A powder hopper with its metering screw is lifted out daily and put back with the screw at any angle. This part joins motor and screw again without any attention. Distances are forward from the motor's mounting wall, along the axis.

- The motor's 8 mm D shaft ends at 18; it gives up to 1.96 N m.
- The screw's 8 mm end comes to 28, sliding in over the last 7 mm, and may lie 0.5 mm off the axis. It has a cross slot, 2.2 wide and 5 deep.
- A flat key, 18 x 5 x 2, has to slide 5 mm back from its place at 27 to 32, against a spring 7.6 across, 6.6 inside and 9 long when fitted. The key's tail, 6.4 wide and 3 long, stands in the spring and keeps the key from sliding out sideways.
- A pulse disc, bore 14.2 and 1 thick, sits at 7 to 8.
- The hopper's parts end at 35.5; a sensor begins 11 from the axis.
- Salt dust. 1,200 a year.

Salt dust rules out plain steel, so it is a sleeve of stainless 304, 18 mm across and 28 mm long, turned from bar.

The rear bore, 8.02 mm, fits the motor's shaft, and an M4 set screw presses on the flat. The spring lies in the same bore, between shaft end and key. The front opens to 9 mm, so a screw 0.5 mm off the axis still enters.

A slot is milled right across, 3 mm wide and 11 mm long. It guides the key, and its ends are the key's stops. A screw that arrives crosswise pushes the key back; as the dog turns, the key drops into the screw's slot.

The slot's width lets the key follow a screw 0.5 mm off the axis. The key can shift 0.5 mm in it and 0.1 mm in the screw's slot, 0.6 mm in all. A slot 2.5 mm wide would give only 0.35 mm; 0.15 mm would be missing, and the key might not drop in. The slot's ends are round, so a key 0.5 mm aside stops 1 mm short of its place; it still stands 3 mm deep in the screw's slot.

The key's tail has to shift as far inside the spring, which leaves it a radius of 3.3 mm. With the key 0.5 mm aside, the corners of a tail 6.4 mm wide would lie 3.53 mm from the axis; at 5.8 mm wide they lie at 3.27 mm. The key's designer is therefore asked for a tail 5.8 mm wide; the slot's width is of use only with it.

The key has play in the slot, so it tilts and bears near its ends, at 9 mm radius: 1.96 N m / (2 x 9 mm) = 109 N a side, or 218 N where a screw off the axis leaves one end to carry it all. At the steel's yield of about 200 MPa, a strip 4 mm long and 0.3 mm wide holds that; the edges bed in by so much.

A 14 mm spigot at the rear centres the pulse disc.

The part in CadQuery (millimetres):

```python
"""Drive dog. Its axis is y, which grows toward the motor; the front of the motor's mounting wall is at y = 162."""

import cadquery as cq

PLATE = 2
SCREW_END = 134
DOG_D, DOG_Y, DOG_SPIGOT, DOG_SCREW_Y, DOG_MOUTH = 18, (128, 156), 14, 149, 9
KEY_Y = 130
KEY_L = 5
KEY_TRAVEL = 5

DOG_PROFILE = [
    (DOG_D / 2 - 0.4, DOG_Y[0]),
    (DOG_D / 2, DOG_Y[0] + 0.4),
    (DOG_D / 2, DOG_Y[1] - 2),
    (DOG_SPIGOT / 2, DOG_Y[1] - 2),
    (DOG_SPIGOT / 2, DOG_Y[1] - 0.3),
    (DOG_SPIGOT / 2 - 0.3, DOG_Y[1]),
]
DOG_BORE, DOG_SLOT = 8.02, (KEY_L + KEY_TRAVEL + 1, PLATE + 1)  # the key can shift 0.5 to either side, after a screw that lies off the motor's axis
DOG_SLOT_Y = KEY_Y + (KEY_L + KEY_TRAVEL) / 2
DOG_FRONT = [(DOG_MOUTH / 2 + 0.5, DOG_Y[0]), (DOG_MOUTH / 2, DOG_Y[0] + 0.5), (DOG_MOUTH / 2, SCREW_END + 1)]  # wide enough to let in a screw that lies 0.5 off the motor's axis
DOG_REAR = [(DOG_BORE / 2 + 0.3, DOG_Y[1]), (DOG_BORE / 2, DOG_Y[1] - 0.3), (DOG_BORE / 2, SCREW_END + 1)]

dog = (
    cq.Workplane("XY")
    .polyline([*DOG_PROFILE, *DOG_REAR, *DOG_FRONT[::-1]])
    .close()
    .revolve(360, (0, 0, 0), (0, 1, 0))
)

slot = (
    cq.Workplane("YZ")
    .center(DOG_SLOT_Y, 0)
    .slot2D(*DOG_SLOT)  # its ends are the key's stops
    .extrude(DOG_D, both=True)
)
screw_hole = cq.Workplane("XY").center(0, DOG_SCREW_Y).circle(2).extrude(DOG_D)  # M4

result = dog.cut(slot).cut(screw_hole)
```
